A hand-moved jib swings over a fixed carrier that holds its two end stops. Please design the carrier; we need 40 a year.

Datum: the swing axis, at the level of the post tops. Four posts, 45 across, stand on a circle of 282 at 0, 90, 180 and 270°. Each has a 15.9 spigot rising 3 mm, and takes an M10 countersunk screw from above. A bearing 144 across rises through the middle.

The stop blocks sit on top between radii 268 and 310. Each is held from below by two M12 screws on radius 292, normally 15° apart, with 30 mm washers. Fitters must be able to move the blocks round the circle. A stop can be pushed along the circle with 8.7 kN at radius 289. The jib's striker passes 14 mm above the post tops. A later guard needs six M5 threads on radius 260. Indoors, dusty.

The stops have to move, so the disc offers a ring of openings instead of fixed holes. Twenty-six slots of 48 × 14 on radius 292 give each M12 screw 36 mm of travel, with about 22 mm of metal between slots. The outside is 620, flush with the blocks.

A push of 8.7 kN at radius 289 puts up to 8.7 / 4 + 8.7 × 289 / (4 × 141) = 6.6 kN on a post. On a spigot 15.9 across and, less its edge, 2.7 high that is 155 MPa, which 6061-T6 bears. Aluminium also keeps a disc this wide to about 5.5 kg.

At 8 mm thick it stays 6 mm below the striker. The post holes are 16 and countersunk above, with enough straight bore left below for the 3 mm spigots. The 198 bore leaves 27 mm round the bearing. Slots and outline are laser-cut; the post holes are reamed and the M5 threads tapped in a jig. There are also four 14 mm holes.

The model, in build123d:

```python
"""Base disc."""

import math
from build123d import *

DISC_T = 8
SPIGOT_D = 16
DISC_D, DISC_BORE = 620, 198
SLOTS, SLOT_R, SLOT_FIRST, SLOT_SIZE = 26, 292, -45, (48, 14, 4)
DISC_SCREW_R = 141
DISC_HOLE_D, DISC_HOLE_R, DISC_HOLE_FIRST = 14, 119, -28
DISC_SPARE_R, DISC_SPARE_FIRST = 260, -48  # six M5, for a measuring tape or a guard
CLEAR = {4: 4.5, 5: 5.5, 6: 6.6, 8: 9, 10: 11, 12: 13.5, 14: 15.5, 16: 17.5, 20: 22}  # ISO 273
SUNK = 2.24                         # ISO 10642: the head over the thread's size


def polar(r, angle):
    return r * math.cos(math.radians(angle)), r * math.sin(math.radians(angle))


def circle_of(r, count, first=0):
    return [polar(r, first + 360 * k / count) for k in range(count)]


DISC_SCREWS = circle_of(DISC_SCREW_R, 4)
DISC_SPARES = circle_of(DISC_SPARE_R, 6, DISC_SPARE_FIRST)


def holes(points, d):
    with Locations(*points):
        Hole(d / 2)


def sunk_holes(points, top, size):
    with Locations(*[(x, y, top) for x, y in points]):
        CounterSinkHole(CLEAR[size] / 2, SUNK * size / 2, counter_sink_angle=90)


def base_disc_blank():
    with BuildSketch() as blank:
        Circle(DISC_D / 2)
        Circle(DISC_BORE / 2, mode=Mode.SUBTRACT)
        with PolarLocations(SLOT_R, SLOTS, SLOT_FIRST):
            RectangleRounded(*SLOT_SIZE, rotation=90, mode=Mode.SUBTRACT)
        with PolarLocations(DISC_HOLE_R, 4, DISC_HOLE_FIRST):
            Circle(DISC_HOLE_D / 2, mode=Mode.SUBTRACT)
    return blank.sketch


with BuildPart() as part:
    extrude(base_disc_blank(), amount=DISC_T)
    sunk_holes(DISC_SCREWS, DISC_T, 10)
    holes(DISC_SCREWS, SPIGOT_D)
    holes(DISC_SPARES, 5)

result = part.part
```
